- Joins an air cylinder's still piston rod to a bearing case, inside which a push rod turns at 300 rpm. It also closes that case.
- Datum: the front face of a 19 mm nut on the piston rod. The cap is tightened against it with the same spanner.
- Piston rod: M14 × 1.5, standing 16.5 mm past the datum.
- Case: 50 mm outside, M42 × 1.5 inside; its rear face is 26 mm ahead.
- Bearing: rear face 38 mm ahead, outer ring 35 mm; everything within 27.5 mm diameter must stay free.
- The push rod's end, with a nut 18.5 mm over its corners, turns from 24.2 mm ahead up to the bearing.
- 739 N both ways; unscrewed at every belt change.
- 500 a year.

The loads are small, but the M14 thread is undone at every belt change, so I use 7075 for its harder thread. The cap is turned from bar, and only the hexagon is milled.

From the rear there is a 19 mm hexagon, 13.5 mm long, for the common spanner. A 50 mm disc follows and seats on the case at 26 mm, then a spigot threaded M42 that ends at 38 mm. A 3 mm relief behind the thread lets the disc seat fully. Seating metal to metal fixes the bearing's end play without any setting.

The M14 thread is 22 mm long and takes all 16.5 mm of rod. Ahead of it the bore opens to 29 mm. That clears the turning nut by 5 mm a side and the rod's end by 2.2 mm, and the spigot's rim touches only the bearing's outer ring.

The part in CadQuery (millimetres):

```python
"""Swivel cap."""

import cadquery as cq

EDGE = 0.5  # broken edges and lead-ins
LEAD_IN = 0.3  # chamfer on the disc's front edge, where it meets the case
RELIEF = 3  # width of a thread's relief groove
RELIEF_DROP = 2.3  # how much smaller its diameter is than the thread's
ROD_THREAD = 14
ROD_NUT_AF = 19
SWIVEL_D = 50
CAP_HEX_L, CAP_DISC_L, CAP_CHAMFER = 13.5, 12.5, 1.5
CAP_SEAM = CAP_HEX_L + CAP_DISC_L
CAP_THREAD, CAP_SPIGOT_L = 42, 12
CAP_L = CAP_SEAM + CAP_SPIGOT_L
CAP_ROOM_D, CAP_THREAD_L = 29, 22


def hexagon(across_flats, length):
    """A hexagonal bar with a flat toward +x."""
    return (
        cq.Workplane("XY")
        .polygon(6, across_flats, circumscribed=True)
        .extrude(length)
    )


CAP_CORNERS = 22  # turned over the hexagon's corners

head = (
    cq.Workplane("XY")
    .circle(CAP_CORNERS / 2)
    .extrude(CAP_HEX_L)
    .faces("<Z")
    .edges()
    .chamfer(EDGE)
    .intersect(hexagon(ROD_NUT_AF, CAP_HEX_L))
)

disc = (
    cq.Workplane("XY", origin=(0, 0, CAP_HEX_L))
    .circle(SWIVEL_D / 2)
    .extrude(CAP_DISC_L)
    .faces("<Z")
    .edges()
    .chamfer(CAP_CHAMFER)
    .faces(">Z")
    .edges()
    .chamfer(LEAD_IN)
)

relief = (
    cq.Workplane("XY", origin=(0, 0, CAP_SEAM))
    .circle((CAP_THREAD - RELIEF_DROP) / 2)
    .extrude(RELIEF)
)

thread = (
    cq.Workplane("XY", origin=(0, 0, CAP_SEAM + RELIEF))
    .circle(CAP_THREAD / 2)
    .extrude(CAP_SPIGOT_L - RELIEF)
    .faces(">Z")
    .edges()
    .chamfer(1)
)

result = (
    head.union(disc)
    .union(relief)
    .union(thread)
    .faces(">Z")
    .workplane()
    .hole(CAP_ROOM_D, CAP_L - CAP_THREAD_L)
    .faces(">Z")
    .workplane()
    .hole(ROD_THREAD)
    .faces(">Z")
    .edges(cq.selectors.RadiusNthSelector(0))
    .chamfer(0.3)
)
```
